On top of a robot vacuum an oblong push button needs a surround that keeps it captive against its spring, which lifts it with about 1 N. Heights count from the deck below. The button's face is 55 by 15 mm; under it is a flange of 58.3 by 18.3 mm whose upper face rests at 6.2 mm. A raised ring on the deck, 58.7 by 18.7 mm outside and 1.5 mm high, is there to locate the surround. The robot's cover lies round it with its surface at 7 mm and an opening of 62.6 by 22.6 mm. 50,000 a year.

It is a visible frame and also the button's upper stop, and ABS moulded in one draw does both. The foot glues to the deck.

Outside it measures 62 by 22 mm, 0.3 mm clear of the cover all round. Its lower part is hollowed to 59 by 19 mm, so it drops over the deck's ring with 0.15 mm of play and leaves the flange room to move. The walls are 1.5 mm at the foot.

At 6.2 mm a lip 1.4 mm thick turns inward and leaves an opening of 55.6 by 15.6 mm. It covers the flange by 1.35 mm a side, ample for 1 N, and gives the button's face 0.3 mm of play. The top stands 0.6 mm above the cover, with its outer edge chamfered by the same amount so that it doesn't catch.

The model, in CadQuery:

```python
"""Bezel. The deck's upper face, from which the brief counts heights, is at z = 88 here."""

import cadquery as cq

DRAFT = 0.6
THIN = 2
HEIGHT = 95
DECK = 86
BEZEL = (62, 22)


def pad(length, width, a, b, draft=DRAFT):
    """Extrudes an oblong from its root a to its tip b, drawn in by the draft on its way."""
    return cq.Workplane("XY", origin=(0, 0, a)).slot2D(length, width).extrude(b - a, taper=draft)


result = (
    pad(*BEZEL, DECK + THIN, HEIGHT + 0.6)
    .faces(">Z")
    .edges()
    .chamfer(0.6)
    .cut(pad(BEZEL[0] - 3, BEZEL[1] - 3, DECK + THIN, HEIGHT - 0.8))
    .cut(pad(BEZEL[0] - 6.4, BEZEL[1] - 6.4, HEIGHT - 1, HEIGHT + 1, draft=0))
)
```
